On the back of a walking toy sits a hinged prop, bent from 2 mm wire. This part covers the hinge and limits how far the prop opens. Heights are from the floor.
- The back wall is flat from height 53 to 97 and 18.6 mm either side of the middle; it is 0.28 mm thick with lacquer.
- Slots 3.2 mm high and 0.45 wide are cut in it 14.4 mm either side, centred at heights 58 and 85.5.
- Hinge axis: height 58.5, 1.15 mm off the wall. The prop's two legs run down and outward at 27 degrees, and are 10.4 mm from the middle at height 54.
- The prop must stop 10 degrees from the wall. If the toy leans on it, 11 N mm acts at the hinge.
- Also to be hidden: folded metal ends within 10.5 mm of the middle, heights 62 to 88.
- It may stand out 15 mm. 100,000 a year, dry rooms.

Cover and stop are one drawn box of 0.25 mm DC01, lacquered. It is 29 mm wide, 39 high and 8.5 deep, and reaches from height 54 to 93. That covers hinge and folded ends and stays on the flat of the wall.

The legs leave through two notches in the lower rim, 3.8 mm wide. Their depth sets the stop. At 4.5 mm below the hinge, a wire opened by 10 degrees has its outer side 1.15 + 4.5 × tan 10° + 1/cos 10° = 2.96 mm from the wall, so the notches are that deep. If the hinge had no friction, the leaning toy would press there with 11/4.5 = 2.4 N, shared by two notches.

Four tabs, 3 mm wide, pass the slots and are folded inward behind the wall. Trimming leaves them on the box, so it needs no fasteners.

The part in CadQuery (millimetres):

```python
"""Backpack. The origin is at the box's middle on the wall's outer face, 73.5 mm above the floor; y is up and z points away from the wall."""

from math import cos, radians, tan
import cadquery as cq

TIN = 0.25
UNDER = TIN + 0.03  # the back wall with its lacquer, which the tabs pass
PUNCH_DEPTH = 1.5  # the punches run on this far past the sheet
TAB_R = 0.1
PACK, PACK_Z, PACK_R, PACK_EDGE = (29, 39, 8.5), 73.5, 2.2, 1.3
PACK_TABS, PACK_TAB = (-15.5, 12), (3, 3)  # the tabs' heights from the box's middle; their width and leg
NOTCH_X, NOTCH_W = 10.5, 3.8
PROP_D = 2
PROP_Z = 58.5
PROP_OPEN = 10
CLIP_T = 0.2
CLIP_GRIP = 0.1
SIDES = (1, -1)
CLIP_R = (PROP_D - CLIP_GRIP) / 2
PROP_NOTCH = CLIP_T + CLIP_R + (PROP_Z - PACK_Z + PACK[1] / 2) * tan(radians(PROP_OPEN)) + PROP_D / 2 / cos(radians(PROP_OPEN))


def tab(y, t=TIN, width=PACK_TAB[0], leg=PACK_TAB[1]):
    """A tab that leaves the rim on the +x side, passes the back wall, and is folded flat on it."""
    outer = PACK[0] / 2
    inner = outer - t
    tip = outer - t / 2 - leg
    bend = TAB_R + t
    return (
        cq.Workplane("XZ", origin=(0, y, 0))
        .moveTo(inner, t)
        .lineTo(outer, t)
        .lineTo(outer, -UNDER - t + bend)
        .tangentArcPoint((outer - bend, -UNDER - t), relative=False)
        .lineTo(tip, -UNDER - t)
        .lineTo(tip, -UNDER)
        .lineTo(inner - TAB_R, -UNDER)
        .tangentArcPoint((inner, -UNDER + TAB_R), relative=False)
        .close()
        .extrude(width / 2, both=True)
        .faces("<X")
        .edges("|Z")
        .fillet(width / 3)
    )


def pack_form(inside):
    return (
        cq.Workplane("XY")
        .rect(PACK[0] - 2 * inside, PACK[1] - 2 * inside)
        .extrude(PACK[2] - inside)
        .edges("|Z")
        .fillet(PACK_R - inside)
        .faces(">Z")
        .edges()
        .fillet(PACK_EDGE - inside)
    )


notches = (
    cq.Workplane("XY", origin=(0, -PACK[1] / 2, 0))
    .pushPoints([(side * NOTCH_X, 0) for side in SIDES])
    .box(NOTCH_W, 2 * PUNCH_DEPTH, 2 * PROP_NOTCH)
)

part = pack_form(0).cut(pack_form(TIN)).cut(notches)
for y in PACK_TABS:
    part = part.union(tab(y)).union(tab(y).mirror("YZ"))

result = part
```
